One upright carries a bench bonder's head equipment; 200 a year, dry room. Machine datum: x toward operator, y right, z up from bench; pairs (x,z), mm.

- Foot z 211: M5 x −289/−269, y ±16.5; Ø4 dowels x −279, y ±18.
- Rods Ø27 along x: y ±26.5, z 431, M8 x −166; left bears 3 kg at x 85.
- Left, y −4: lifters M6 (−310,282), M5 (−291,283.7); dashpot M4 (−349,358/367); earth M4 (−208,374), which also clamps a lug on the web's right face, y 5.
- y −8: stop M4 (−344,219.2); board M3 (−332/−268,497).
- y −11: spool M5 (−155/−138,313).
- Right, y 6: drive M5 (−326,324), (−268,305/386); sensor M3 (−353,288.5/297.5); pin Ø3 (−322,296).
- y 6.4: lamp M5 (−133,303/332.5).
- Front, x −118: M4 z 341/351, M6 z 398.
- Hinges z 210/495: M4 x −372, y ±17.
- Top z 502: M5 x −352/−243.
- Stay z 451: M3 x −138, y −12.5.
- Ø12 contact swings ±6 through (−245,353).

Some fifteen neighbours bolt on from five sides, at different depths. Cut from a block, most of the metal would become chips. I sand cast it in A356, parted through the middle plane, with 1.5° draft and rounded inside corners. It is stress relieved, milled and painted. Seats, bores and threads are masked, and so is a 12 mm round on both faces of the web at the earth screw: its lugs must lie on bare metal.

The body is an 8 mm web inside a 16 mm wide rim; a pocket round the contact's hole thins the web to 5.3 mm. Pads stand 1 mm proud of the web, so there the mill touches only the seats at y −4 and 6. Above z 410, behind the rods, the web is left out, as nothing mounts there.

The left rod brings the largest steady moment: 29.4 N × 251 mm = 7.4 N m about its bolt. A block 32 mm across takes both rods in round grooves, 3 mm deep and 53 mm long. The grooves, not the bolts alone, keep the rods from turning.

The moving contact sweeps 24 mm, so its hole is 30 mm. Ledges at z 210 and 495 carry the hinge plates.

CAD program (FreeCAD, mm):

```python
"""Frame."""

import math
import FreeCAD as App
import Part
from FreeCAD import Vector


def sin(angle):
    return math.sin(math.radians(angle))


def cos(angle):
    return math.cos(math.radians(angle))


def tan(angle):
    return math.tan(math.radians(angle))


def polar(radius, angle, centre=(0, 0)):
    return centre[0] + radius * cos(angle), centre[1] + radius * sin(angle)


def both(places):
    """Each place and its mirror image across the middle plane."""
    return [(u, side * v) for u, v in places for side in (-1, 1)]


LEFT, RIGHT = SIDES = (-1, 1)
CLEAR = {2: 2.4, 2.5: 2.9, 3: 3.4, 4: 4.5, 5: 5.5, 6: 6.6, 8: 9}  # ISO 273, medium
PITCH = {2: 0.4, 2.5: 0.45, 3: 0.5, 4: 0.7, 5: 0.8, 6: 1, 7: 0.75, 8: 1.25, 9: 0.75, 12: 1, 14: 1, 18: 1}  # coarse for 2 to 6 and 8, fine for the rest
DRILL_POINT = 0.3  # of its diameter, at 118 degrees
CAST_DRAFT, CAST_R, STOCK = 1.5, 3, 2  # sand castings: draft, inside corners, machining stock
PRESS = 0.02  # the foot's dowel holes are reamed so much over size, to slip over the dowels
POST_X = (-352, -243)
HINGE_PLATE_Z = (210, 495)
FRONT_TOP_SCREW_Z = 398
NOSE_X = -118
ROD_D = 27
ROD_Y = 26.5
ROD_Z = 431
STAY = [(-132, 451), (-149, 451), (-149, 472), (-140, 502)]
STAY_FOOT = (-138, -12.5)
FRAME_X, FRAME_TOP, WEB_TOP, WEB_Y, RIM_HALF, RIM_W = (-373, -128), 502, 410, (-4, 6), 8, 12
SHELF_Z = (204, 211)
FLANGE_X, FLANGE_HALF, FLANGE_T, FLANGE_SCREWS, FLANGE_PINS = (-298, -262), 23, 7, both([(-289, 16.5), (-269, 16.5)]), both([(-279, 18)])
LEDGE_X, LEDGE_HALF, LEDGE_T, LEDGE_SCREWS = (-385, -365), 25, 6, both([(-372, 17)])
ROD_BACK = -184
ROD_BOLT_X = -166
HANGER_SCREWS = [(-332, 497), (-268, 497)]
EARTH_STUD = (-208, 374)
CATCH_SCREWS, CATCH_WEB_Z = [(0, 341), (0, 351)], (335, 357)
PIVOT = (-165, 242)
REACH = 161
RESET_LOW = 6.6
HEAD_TILT = math.degrees(RESET_LOW / REACH)  # it waits at the low reset height
ARM = App.Placement(Vector(PIVOT[0], 0, PIVOT[1]), App.Rotation(Vector(0, 1, 0), -HEAD_TILT))
HEAD_STOP_AT = (-345, 219.2)
HEAD_STOP_THROW = 1
CONTACT = (-75, 114)
TAIL_PIN = (-184, 6)
DASHPOT_Z = (283, 335)
DASHPOT_SCREW_Z = (358, 367)
LIFTER_AT = (-310, 282)
LIFTER_GUIDE = (19, 5, 6)
PILLARS = [(-326, 324), (-268, 305), (-268, 386)]
LINK_SPRING_PIN = (-157, 0)
LINK_SPRING_TOP = 296
LVDT_X = -342
LVDT_CLAMP_Z = 293
LVDT_SCREWS = [(-11, -4.5), (-11, 4.5)]
SPOOL_AT = (-29, 313)
SPOOL_BAR_X = (-164, -14)
SPOOL_BAR_SCREWS = (-155, -138)
SPOOL_PAD_Y = -11  # seat for the spool's holder
LAMP_FOOT_Y = (6.4, 15)
LAMP_FOOT_Z = (298, 337.5)
LAMP_SCREWS = [(-133, 303), (-133, 332.5)]
X, Y, Z = Vector(1, 0, 0), Vector(0, 1, 0), Vector(0, 0, 1)
WAYS = {"x": X, "y": Y, "z": Z}


def across(axis, at, place):
    """The point at this place of the plane that crosses the axis."""
    u, v = place
    return {"x": Vector(at, u, v), "y": Vector(u, at, v), "z": Vector(u, v, at)}[axis]


def corners(points, y=0, inset=0):
    """Start, middle, end and centre of each corner of a counterclockwise (x, z) polygon."""
    spots = [Vector(p[0], y, p[1]) for p in points]
    found = []
    for i, spot in enumerate(spots):
        before = (spot - spots[i - 1]).normalize()
        after = (spots[(i + 1) % len(spots)] - spot).normalize()
        n1, n2 = Vector(-before.z, 0, before.x), Vector(-after.z, 0, after.x)  # both point inward
        mitre = (n1 + n2) * (1 / (1 + n1.dot(n2)))
        if len(points[i]) > 2:
            r = math.copysign(points[i][2], n1.dot(after))  # negative on inside corners
            centre = spot + mitre * r
            reach = r - inset
            middle = centre - (n1 + n2).normalize() * reach
            found.append((centre - n1 * reach, middle, centre - n2 * reach, centre))
        else:
            at = spot + mitre * inset
            found.append((at, None, at, None))
    return found


def outline(points, y=0, inset=0):
    """A polygon; a third number rounds that corner."""
    bends = corners(points, y, inset)
    edges = []
    for (start, middle, end, centre), following in zip(bends, bends[1:] + bends[:1]):
        if centre is not None:
            edges.append(Part.Arc(start, middle, end).toShape())
        edges.append(Part.LineSegment(end, following[0]).toShape())
    return Part.Face(Part.Wire(edges))


def oblong(us, vs, r):
    return [(us[0], vs[0], r), (us[1], vs[0], r), (us[1], vs[1], r), (us[0], vs[1], r)]


def block(xs, ys, zs):
    low = Vector(min(xs), min(ys), min(zs))
    return Part.makeBox(max(xs) - low.x, max(ys) - low.y, max(zs) - low.z, low)


def holes(d, axis, span, places):
    low, high = min(span), max(span)
    return [Part.makeCylinder(d / 2, high - low, across(axis, low, place), WAYS[axis]) for place in places]


def lathe(profile, at, way):
    """Revolves (radius, z) about z, and stands it at a point."""
    shape = outline(profile).revolve(Vector(0, 0, 0), Z, 360)
    shape.Placement = App.Placement(at, App.Rotation(Z, way))
    return shape


def tapped(d, axis, span, places):
    """Blind threads; the core hole runs on for three pitches."""
    mouth, end = span
    depth, core = abs(end - mouth), d - PITCH[d]
    deep = depth + 3 * PITCH[d]
    profile = [(0, 0), (d / 2, 0), (d / 2, depth), (core / 2, depth), (core / 2, deep), (0, deep + DRILL_POINT * core)]
    way = WAYS[axis] * math.copysign(1, end - mouth)
    return [lathe(profile, across(axis, mouth, place), way) for place in places]


def drafted(points, parting, end):
    """A cast body: the outline lies on the parting, and narrows toward the end."""
    inset = abs(end - parting) * tan(CAST_DRAFT)
    root, tip = corners(points, parting), corners(points, end, inset)
    faces = [outline(points, parting), outline(points, end, inset)]
    for i in range(len(points)):
        start, _, stop, centre = root[i]
        following = (i + 1) % len(points)
        if centre is not None:
            u, v = start - centre, stop - centre
            wall = Part.LineSegment(start, tip[i][0]).toShape()
            faces.append(wall.revolve(centre, u.cross(v), math.degrees(u.getAngle(v))))
        faces.append(Part.Face(Part.makePolygon([stop, root[following][0], tip[following][0], tip[i][2], stop])))
    return Part.makeSolid(Part.Shell(faces))


def cast_pocket(points, mouth, floor, r=CAST_R):
    """The outline is its mouth, and the sand stands out of it by 1 mm."""
    head = outline(points, mouth).extrude(Vector(0, math.copysign(1, mouth - floor), 0))
    sand = head.fuse(drafted(points, mouth, floor))
    return sand.makeFillet(r, [e for e in sand.Edges if abs(e.CenterOfMass.y - floor) < 0.01])


def cast_pad(us, vs, span, r=CAST_R):
    """The oblong is its root, which runs out into the wall with a radius."""
    foot, top = span
    points = oblong(us, vs, 3)
    wall = outline(points, foot, -(r + 0.2)).extrude(Vector(0, -math.copysign(1, top - foot), 0))
    pad = wall.fuse(drafted(points, foot, top))
    root = []
    for e in pad.Edges:
        c = e.CenterOfMass
        if abs(c.y - foot) < 0.01 and us[0] - 0.1 < c.x < us[1] + 0.1 and vs[0] - 0.1 < c.z < vs[1] + 0.1:
            root.append(e)
    return pad.makeFillet(r, root)


def cast_bosses(d, span, places, r=CAST_R):
    """They are d wide at the top."""
    foot, top = span
    high = abs(top - foot)
    root = d / 2 + high * tan(CAST_DRAFT)
    profile = [(0, -1), (root + r + 0.2, -1), (root + r + 0.2, 0), (root, 0, r), (d / 2, high), (0, high)]
    way = Y * math.copysign(1, top - foot)
    return [lathe(profile, across("y", foot, place), way) for place in places]


def on_arm(place, y=0):
    """A point of the bond arm, in the machine."""
    return tuple(ARM.multVec(Vector(place[0], y, place[1])))


def shifted(places, by):
    return [(u + by[0], v + by[1]) for u, v in places]


DASHPOT_X, LINK_SPRING_X = on_arm(TAIL_PIN)[0], on_arm(LINK_SPRING_PIN)[0]
LIFTER_GUIDE_AT = polar(*LIFTER_GUIDE[:2], LIFTER_AT)
DASHPOT_SCREWS, SENSOR_SCREWS, SPRING_POST = [(DASHPOT_X, z) for z in DASHPOT_SCREW_Z], shifted(LVDT_SCREWS, (LVDT_X, LVDT_CLAMP_Z)), (LINK_SPRING_X, LINK_SPRING_TOP)
PAD_LAND, ROD_BLOCK_HALF = CAST_R + 0.5, 16
ROD_BLOCK, SPOOL_PAD = ((ROD_BACK - 1, FRAME_X[1] - PAD_LAND), (WEB_TOP - 2, ROD_Z + 20)), ((SPOOL_BAR_X[0], FRAME_X[1] - PAD_LAND), (SPOOL_AT[1] - 11, SPOOL_AT[1] + 11))
NOSES = (CATCH_WEB_Z, (FRONT_TOP_SCREW_Z - 8, FRONT_TOP_SCREW_Z + 8))
WEB_HOLES = [(-345, 240), (-350, 384), (-175, 384), (-182, 312)]  # for the milling fixture
HEAD_STOP_SCREW, LAMP_SEAT = polar(HEAD_STOP_THROW, 0, HEAD_STOP_AT), ((-145, -110), (LAMP_FOOT_Z[0] - 1, LAMP_FOOT_Z[1] + 1))
WEB_PADS = {  # machined seats on each side of the web: round ones, and one oblong
    LEFT: ([(18, [LIFTER_AT]), (10, [LIFTER_GUIDE_AT]), (12, [EARTH_STUD])], ((DASHPOT_X - 7, DASHPOT_X + 9), (DASHPOT_Z[1], DASHPOT_Z[1] + 39))),
    RIGHT: ([(14, PILLARS)], ((LVDT_X - 14.5, LVDT_X + 10), (LVDT_CLAMP_Z - 9, LVDT_CLAMP_Z + 9))),
}


def frame_casting():
    """A rimmed web with a window, parted through its middle."""
    (back, front), top, sole, (heel, toe) = FRAME_X, FRAME_TOP + STOCK, SHELF_Z[1] - STOCK, FLANGE_X
    ledges, rim_y = [(z - LEDGE_T - 0.7, z + STOCK + 0.5) for z in HINGE_PLATE_Z], (-RIM_HALF, RIM_HALF)
    (block_x, (block_under, block_top)), (spool_x, spool_z), under = ROD_BLOCK, SPOOL_PAD, ledges[0][0]
    noses = [point for low, high in NOSES for point in ((front, low, CAST_R), (NOSE_X + STOCK, low, 2), (NOSE_X + STOCK, high, 2), (front, high, CAST_R))]
    rim = [(back, under), (heel - 10, under, 3), (heel - 6, sole, 3), (toe, sole), (toe, 272, 5), (-197, 284, 20), (front, 284, 3), *noses, (front, top, 3), (back, top, 3)]
    step = (block_x[0] - PAD_LAND, block_top + STOCK + PAD_LAND)
    window = [(back + RIM_W, WEB_TOP), (step[0], WEB_TOP), step, (-153, step[1]), (-153, FRAME_TOP - 11), (back + RIM_W, FRAME_TOP - 11)]
    web = [(front - 10, WEB_TOP - RIM_W, 5), (back + RIM_W, WEB_TOP - RIM_W, 5), (back + RIM_W, 224, 5), (toe - 11, 224, 5), (toe - 11, 280, 8), (-198, 293, 25)]
    land = (spool_x[0] - PAD_LAND, spool_z[1] + PAD_LAND)
    web_front = {LEFT: [(land[0], 293, 5), (*land, 5), (front - 10, land[1], 5)], RIGHT: [(front - 10, 293, 5)]}

    bodies = [drafted(rim, 0, y) for y in rim_y]
    for (low, high), corner in zip(ledges, ((), (2,))):
        ledge = [(LEDGE_X[0], low, 2), (LEDGE_X[1], low, *corner), (LEDGE_X[1], high, 2), (LEDGE_X[0], high, 2)]
        bodies += [drafted(ledge, 0, side * LEDGE_HALF) for side in SIDES]
    flange_top = SHELF_Z[1] + FLANGE_T + STOCK
    flange = [(heel, sole), (toe, sole), (toe, flange_top), (heel, flange_top, 2)]
    bodies += [drafted(flange, 0, side * FLANGE_HALF) for side in SIDES]
    part = bodies[0].multiFuse(bodies[1:]).removeSplitter()

    # inside corners, where the ledges and the flange leave the sides and the back of the rim
    roots = [(LEDGE_X, ledges[0]), (LEDGE_X, ledges[1]), (FLANGE_X, (sole, flange_top))]
    inside = []
    for e in part.Edges:
        c = e.CenterOfMass
        on_side = abs(abs(c.y) - RIM_HALF) < 0.01
        on_back = c.x < back + 1 and 1 < abs(c.y) < RIM_HALF
        if (on_side or on_back) and any(xs[0] < c.x < xs[1] and zs[0] < c.z < zs[1] for xs, zs in roots):
            inside.append(e)
    part = part.makeFillet(CAST_R, inside)

    sands, pads = [], [cast_pad(*SPOOL_PAD, (-RIM_HALF, SPOOL_PAD_Y - STOCK))]
    for side, face, seat in zip(SIDES, rim_y, WEB_Y):
        (rounds, pad), raised = WEB_PADS[side], (seat - side, seat + side * STOCK)
        sands.append(drafted([(*corner, 4) for corner in window], face, 0))
        sands.append(cast_pocket(web + web_front[side], face, seat - side, 2))
        pads.append(cast_pad(block_x, (block_under, block_top + STOCK), (face, side * ROD_BLOCK_HALF)))
        pads.append(cast_pad(*pad, raised, 2))
        for d, places in rounds:
            pads += cast_bosses(d, raised, places, 2)
    part = part.cut(sands).multiFuse(pads).removeSplitter()
    return part.cut(cast_pocket(oblong((-285, -224), (318, 375), 5), WEB_Y[0], -0.3, 2.5))


FRAME_SEATS = [((xs[0] - PAD_LAND, xs[1] + PAD_LAND), z) for xs, z in (*[(LEDGE_X, z) for z in HINGE_PLATE_Z], (FLANGE_X, SHELF_Z[1] + FLANGE_T), (ROD_BLOCK[0], ROD_BLOCK[1][1]))]


def make_frame():
    front, shelf, wide = FRAME_X[1], SHELF_Z[1], (-30, 30)
    part = frame_casting().common(block((-400, NOSE_X), wide, (190, FRAME_TOP)))

    seats = [block((FLANGE_X[0] - 3, -250), wide, (190, shelf))]
    for side, seat in zip(SIDES, WEB_Y):
        rounds, (pad_x, pad_z) = WEB_PADS[side]
        seats.append(block((pad_x[0] - 1, pad_x[1] + 1), (seat, side * 30), (pad_z[0] - 1, pad_z[1] + 1)))
        for d, places in rounds:
            seats += holes(d + 2, "y", (seat, side * 30), places)
        for xs, z in FRAME_SEATS:
            seats.append(block(xs, (side * RIM_HALF, side * 30), (z, z + 6)))
    seats.append(block(SPOOL_PAD[0], (-30, SPOOL_PAD_Y), SPOOL_PAD[1]))
    seats.append(block(LAMP_SEAT[0], (LAMP_FOOT_Y[0], 30), LAMP_SEAT[1]))
    part = part.cut(seats)

    bores = holes(30, "y", wide, [on_arm(CONTACT)[::2]])
    bores += holes(ROD_D, "x", (ROD_BACK - 5, front + 5), [(side * ROD_Y, ROD_Z) for side in SIDES])
    for d, places in ((8, [(ROD_BOLT_X, ROD_Z)]), (6, [LIFTER_AT]), (5, [LIFTER_GUIDE_AT, *PILLARS, *[(x, SPOOL_AT[1]) for x in SPOOL_BAR_SCREWS]]),
                      (4, [EARTH_STUD, HEAD_STOP_SCREW, *DASHPOT_SCREWS]), (3, [SPRING_POST, *SENSOR_SCREWS]), (CLEAR[5], WEB_HOLES)):
        bores += holes(d, "y", wide, places)
    bores += tapped(5, "y", (LAMP_FOOT_Y[0], -2.5), LAMP_SCREWS)
    bores += tapped(3, "y", (-RIM_HALF, 0), HANGER_SCREWS)
    bores += tapped(4, "x", (NOSE_X, NOSE_X - 10), CATCH_SCREWS)
    bores += tapped(6, "x", (NOSE_X, NOSE_X - 12), [(0, FRONT_TOP_SCREW_Z)])
    for z in HINGE_PLATE_Z:
        bores += holes(4, "z", (z - LEDGE_T - 1, z), LEDGE_SCREWS)
    bores += holes(5, "z", (FRAME_TOP - 12, FRAME_TOP), [(x, 0) for x in POST_X])
    bores += tapped(3, "z", (STAY[0][1], STAY[0][1] - 6), [STAY_FOOT])
    bores += holes(CLEAR[5], "z", (shelf, shelf + FLANGE_T), FLANGE_SCREWS)
    bores += holes(4 + PRESS, "z", (shelf, shelf + FLANGE_T), FLANGE_PINS)
    return part.cut(bores).removeSplitter()


result = make_frame()
Part.show(result)
```
